Please design the corner leg of a floor stand that carries a painting robot and its swing table. Heights are from the floor. The leg stands on a foot plate whose top is at 8 mm and carries a top plate whose underside is at 513 mm. Horizontal rails, 60 mm wide and 40 high, butt against two adjacent sides, centred at 125 and 493 mm. They should finish flush with the leg's outer faces.

With the robot stretched out and accelerating, one leg takes up to 4 kN downward and 600 N sideways. The stand must feel rigid, since any sway shows at the spray gun. It lives in a booth with water-borne paint mist. We need 600 a year, as cheaply as possible.

A leg that only has to join flat plates and square-ended rails can be a plain length of square tube. I use 60 x 60 x 3 in S235, sawn square to 505 mm, which is the distance from foot plate to top plate. The 60 mm side matches the rails, so the outer faces lie flush.

Strength is no issue. The section has 666 mm², so 4 kN gives 6 MPa. Between the rails the leg is free over 328 mm; 600 N sideways, with both ends held, bends it with 98 N m, about 8 MPa, and moves it by some 0.02 mm. That stiffness is what the gun needs.

There are no holes or end preparations. At 600 a year, one saw stop makes the whole part, and S235 welds without preheating. Paint goes on after welding.

The model, in CadQuery:

```python
"""Leg."""

import cadquery as cq

PEDESTAL_H = 525
TOP_T = 12
LEG = 60
TUBE_T = 3
TUBE_CORNER = 5
FOOT_T = 8
TOP_Z = PEDESTAL_H - TOP_T


def box_tube(w, h, wall, corner, length):
    """Along x about the origin: w along y, h along z."""
    outer = cq.Workplane("XY").box(length, w, h).edges("|X").fillet(corner)
    bore = (
        cq.Workplane("XY")
        .box(length, w - 2 * wall, h - 2 * wall)
        .edges("|X")
        .fillet(corner - wall)
    )
    return outer.cut(bore)


LEG_TUBE = (LEG, LEG, TUBE_T, TUBE_CORNER, TOP_Z - FOOT_T)

result = box_tube(*LEG_TUBE)
```
